Where each of a spraying drone's six arms leaves the body, something must keep out water and chemicals and take up small movements; 12,000 are needed a year. The arm is an eight-sided tube, 40 mm wide and 42 mm high, with 11 mm bevels and 3 mm corner radii. It passes square through the middle of a 50 mm round hole in a wall 2.2 mm thick, and that hole is split at half height between two covers which close on the seal from above and below. Each cover's wall is flat, but leans inward by 1.5° from the split.

An eight-sided tube in a round hole leaves an uneven gap, narrowest at the tube's corners. A moulded rubber ring fills it in one piece, and EPDM stands up to sun and water.

The bore copies the tube but is 0.4 mm smaller on every side, so the ring grips by its own stretch. The part in the hole is 50.8 mm across, and the two covers squeeze it as they close. It runs 3.2 mm inward, through the wall and 1 mm beyond at the split; at the hole's top and bottom, where the wall lies 0.65 mm further in, 0.35 mm is left beyond it.

Outside, a flange of 62 mm covers the hole's edge by 6 mm all round, including the two places where the covers meet. Its flat back touches the wall only at the split, and stands 0.8 mm off it at the top and bottom of the rim, so it is the squeezed part in the hole that seals. It is 6 mm thick, bevelled and rounded toward the arm, so water runs off. The shape has no undercut and comes out of a simple press mould.

The part in build123d (millimetres):

```python
"""Arm collar."""

import math
from build123d import *

SHELL_WALL = 2.2
ARM_HOLE = 50
ROOT_WIDTH = 40
ROOT_HEIGHT = 42
ROOT_CHAMFER = 11
ROOT_CORNER = 3
COLLAR_D, COLLAR_THICK, COLLAR_GRIP = 62, 6, 0.4


def both_sides(half):
    """A whole outline from its right half, which runs upward."""
    return half + [(-x, y) for x, y in reversed(half) if x]


def four_ways(quarter):
    """A whole outline from its first quarter, which runs from the y axis to the x axis."""
    return both_sides([(x, -y) for x, y in quarter] + quarter[::-1])


def inset(points, by):
    """The polygon with each side moved inward."""
    pairs = list(zip(points, points[1:] + points[:1]))
    hand = math.copysign(1, sum(a[0] * b[1] - a[1] * b[0] for a, b in pairs))
    normals = [Vector(a[1] - b[1], b[0] - a[0]).normalized() * hand for a, b in pairs]
    moves = [(m + n) * (by / (1 + m.dot(n))) for m, n in zip(normals[-1:] + normals, normals)]
    return [(p[0] + v.X, p[1] + v.Y) for p, v in zip(points, moves)]


def outline(points, radius=0):
    """A polygon as a face that looks up, with rounded corners."""
    face = Face(Wire.make_polygon([(*p, 0) for p in points]))
    face = face if face.normal_at().Z > 0 else Face(Wire.make_polygon([(*p, 0) for p in reversed(points)]))
    return face.fillet_2d(radius, face.vertices()) if radius else face


def prism(points, start, end, draft=0, radius=0, plane=Plane.XY):
    """The polygon, at start along the plane's normal, drawn out to end; it narrows by the draft."""
    with BuildPart() as body:
        with BuildSketch(plane.offset(start)):
            add(outline(points, radius))
        extrude(amount=end - start, taper=draft)
    return body.part


def spun(points, axis=Axis.Z):
    """A profile of (radius, length) points turned about Z or X."""
    with BuildPart() as body:
        with BuildSketch(Plane.XZ):
            add(outline(points if axis == Axis.Z else [(along, r) for r, along in points]))
        revolve(axis=axis)
    return body.part


ROOT_SECTION = four_ways([(ROOT_WIDTH / 2 - ROOT_CHAMFER, ROOT_HEIGHT / 2), (ROOT_WIDTH / 2, ROOT_HEIGHT / 2 - ROOT_CHAMFER)])

with BuildPart() as collar:
    spigot = ARM_HOLE / 2 + COLLAR_GRIP
    add(spun([(0, -SHELL_WALL - 1), (spigot, -SHELL_WALL - 1), (spigot, 0), (COLLAR_D / 2, 0), (COLLAR_D / 2, COLLAR_THICK - 3), (COLLAR_D / 2 - 4, COLLAR_THICK), (0, COLLAR_THICK)], Axis.X))
    fillet(collar.edges().filter_by(GeomType.CIRCLE).filter_by(lambda e: e.center().X > 1), 2)
    add(prism(inset(ROOT_SECTION, COLLAR_GRIP), -10, 10, 0, ROOT_CORNER, Plane.YZ), mode=Mode.SUBTRACT)

result = collar.part
```
